This is the first gear behind the motor in a small phone turner. It takes the drive from a worm and hands it to a larger gear. Heights are from the worm's axis, and the gear turns about an upright, fixed 2 mm steel pin.
- Worm: acetal, single start, module 0.5, 6 mm pitch diameter, 20° flanks, axis level and 13 mm from the pin. Reduction 40:1.
- Next gear: acetal, 45 teeth of module 0.5 with a profile shift of -0.35, 14.25 mm from the pin, lying 2.8 to 5.8 up. Reduction 3.75:1.
- A post below ends at -2.5 and the housing's ceiling is at 7.8.
- It runs at 125 rpm, with up to 0.04 N m when the user twists the phone.
- At assembly it drops along the pin into mesh with the next gear, upper end first.
- 200,000 a year, greased, indoors.

The reductions and centre distances call for 40 teeth and 12, both of module 0.5. Both neighbours are acetal, so I choose PA6; unlike plastics wear each other less. Wheel and pinion are one injection moulding.

The worm's lead angle is only atan(1.57 / 18.85) = 4.8°. Straight teeth 3 mm wide still run in it, with a little backlash, and they draw straight out of the mould.

Twelve teeth would be undercut at the root without a shift of at least (17 − 12) / 17 = 0.29. The pinion has +0.35, which matches the −0.35 of its partner and keeps the centre distance. At 0.04 N m its teeth carry 13 N.

The pinion's teeth are chamfered at the end, 0.58 in from their tips and 0.46 deep, so that it finds its way into mesh. The wheel is recessed below to even out the wall. The bore is 2.15, and the hub leaves 0.6 mm of end play under the ceiling, where the gate's mark has room.

CAD program (CadQuery, mm):

```python
"""Worm gear. z = 0 is the wheel's underside, 1.5 below the worm's axis; WORM_Z and CEILING_Z are heights in the whole product."""

import math
import cadquery as cq

GATE_ROOM = 0.6
FINE = 0.5
SHIFT = 0.35
BACKLASH = 0.14
WORM_WHEEL = 40
FIRST_PINION = 12
FACE = 3
PIN_D = 2
WORM_Z = 34.2
PIN_PLAY = 0.15
PINION_LEAD_IN = 0.6  # chamfer on the tooth ends that slide into mesh
CEILING_Z = 42
FIRST_TOP = CEILING_Z - GATE_ROOM - (WORM_Z - FACE / 2)


def polar(r, angle):
    return (r * math.cos(math.radians(angle)), r * math.sin(math.radians(angle)))


def slope(angle):
    return math.tan(math.radians(angle))


def turned(points):
    """A profile of (radius, height) revolved about z."""
    return cq.Workplane("XZ").polyline(points).close().revolve(360, (0, 0, 0), (0, 1, 0))


def teeth(module, count, shift, z0, z1):
    """A spur gear with 20 degree involute teeth, the first on +x."""
    pitch, pressure = module * count / 2, math.radians(20)
    base, root, tip = pitch * math.cos(pressure), pitch - module * (1.25 - shift), pitch + module * (1 + shift - 0.1 * (shift > 0))

    def half(r):
        roll = math.acos(min(base / r, 1))
        at_pitch = (math.pi / 2 + 2 * shift * math.tan(pressure) - BACKLASH) / count
        return math.degrees(at_pitch + math.tan(pressure) - pressure - math.tan(roll) + roll)

    step = 360 / count
    radii = [base + (tip - base) * (k / 4) ** 1.5 for k in range(5)]
    outline = cq.Workplane("XY", origin=(0, 0, z0)).moveTo(*polar(root, -half(base)))
    for angle in (step * k for k in range(count)):
        rising = [polar(r, angle - half(r)) for r in radii]
        falling = [polar(r, angle + half(r)) for r in reversed(radii)]
        outline = (
            outline.lineTo(*rising[0])
            .spline(rising[1:], includeCurrent=True)
            .threePointArc(polar(tip, angle), falling[0])
            .spline(falling[1:], includeCurrent=True)
            .lineTo(*polar(root, angle + half(base)))
            .threePointArc(polar(root, angle + step / 2), polar(root, angle + step - half(base)))
        )
    return outline.close().extrude(z1 - z0)


def tooth_lead_in(module, count, shift, z, depth):
    """The chamfer on the ends of a gear's teeth, from its face at z."""
    pitch = module * (count / 2 + shift)
    return turned([(pitch - 0.25 * module, z), (pitch + 1.25 * module, z), (pitch + 1.25 * module, z + depth)])


top = FIRST_TOP
bore = PIN_D + PIN_PLAY
recess_r = (FINE * WORM_WHEEL - 4.4) / 2

pinion = teeth(FINE, FIRST_PINION, SHIFT, FACE, top - 0.3).cut(
    tooth_lead_in(FINE, FIRST_PINION, SHIFT, top - 0.3, -PINION_LEAD_IN)
)
recess = turned([(0, 0), (recess_r, 0), (recess_r - 1.2 * slope(10), 1.2), (0, 1.2)])
hub = turned([(0, 1.2), (2.2, 1.2), (2.2 - 2.2 * slope(1), -1), (0, -1)])
collar = cq.Workplane("XY", origin=(0, 0, top - 0.3)).circle(2).extrude(0.3)

result = (
    teeth(FINE, WORM_WHEEL, 0, 0, FACE)
    .union(pinion)
    .cut(recess)
    .union(hub)
    .union(collar)
    .faces("<Z")
    .workplane(origin=(0, 0, -1))
    .cskHole(bore, bore + 2 * 0.3, 90)
)
```
